A drone's stabilised camera, about 160 g with its electronics, hangs from this piece, which rests on four soft rubber balls inside the nose. Take the pan axis as datum, with x sideways and y aft. The balls' necks are 4.5 mm across and sit at (±15, −21) and (±22, 22). The pan motor, 24 mm in diameter, fits below on the axis, with a 9.2 mm spigot 1.2 mm long and three M1.6 threads on a 7 mm radius. The control module stands on top, on two feet at (±17, 0) for 2.2 mm screws. The pan motor's own thin lead must get down to it from the module, behind the motor; five others come up its hollow shaft. The nose narrows toward the front. Landings reach 7 g. Make 1,500 a year.

Everything here mates on two parallel faces, so a flat plate is enough. It is 1.5 mm aluminium 5052-H32, laser cut and anodised, with no tool to pay for.

The outline is a trapezium, 38 mm wide in front and 54 mm behind, which follows the narrowing nose and leaves at least 2 mm of metal round each ball's hole. Those holes are 4.5 mm, so the balls' buttons pull through and their necks fill them.

A 9.3 mm hole centres the motor by its spigot, and three 1.8 mm holes take its screws. The module's screws form their own threads in 1.75 mm holes.

A 24 × 8 mm slot centred 18 mm aft lets the motor's own lead through. Its front edge is 14 mm from the axis, 2 mm clear of the motor's rim.

CAD program (CadQuery, mm):

```python
"""Damper plate."""

import cadquery as cq

PILOT_D = 1.75  # the hole for a 2.2 mm thread-forming screw
STATOR_CIRCLE = 7
STATOR_PILOT = 9.2
PILOT_PLAY = 0.1
PLATE_T = 1.5
DAMPERS = [(sx * x, y) for sx in (-1, 1) for x, y in ((15, -21), (22, 22))]  # from the pan axis
DAMPER_HOLE = 4.5
PROCESSOR_HOLES = [(-17, 0), (17, 0)]


def plan(half_outline, radius, thickness):
    """A plate that is symmetric about x = 0 in plan view, with round corners."""
    outline = half_outline + [(-x, y) for x, y in reversed(half_outline)]
    return cq.Workplane("XY").polyline(outline).close().extrude(thickness).edges("|Z").fillet(radius)


def stator_holes(body, d=1.8):
    """Three M1.6 clearance holes round the seat of a motor's spigot."""
    return (
        body.faces(">Z")
        .workplane(origin=(0, 0, PLATE_T))
        .hole(STATOR_PILOT + PILOT_PLAY)
        .polarArray(STATOR_CIRCLE, 90, 360, 3)
        .hole(d)
    )


def damper_plate():
    (x0, y0), (x1, y1) = DAMPERS[2:]
    body = plan([(x0 + 4, y0 - 4.5), (x1 + 5.2, y1 + 4.5)], 4, PLATE_T)
    return (
        stator_holes(body)
        .pushPoints(DAMPERS)
        .hole(DAMPER_HOLE)
        .pushPoints(PROCESSOR_HOLES)
        .hole(PILOT_D)
        .pushPoints([(0, 18)])
        .slot2D(24, 8)
        .cutThruAll()
    )


result = damper_plate()
```
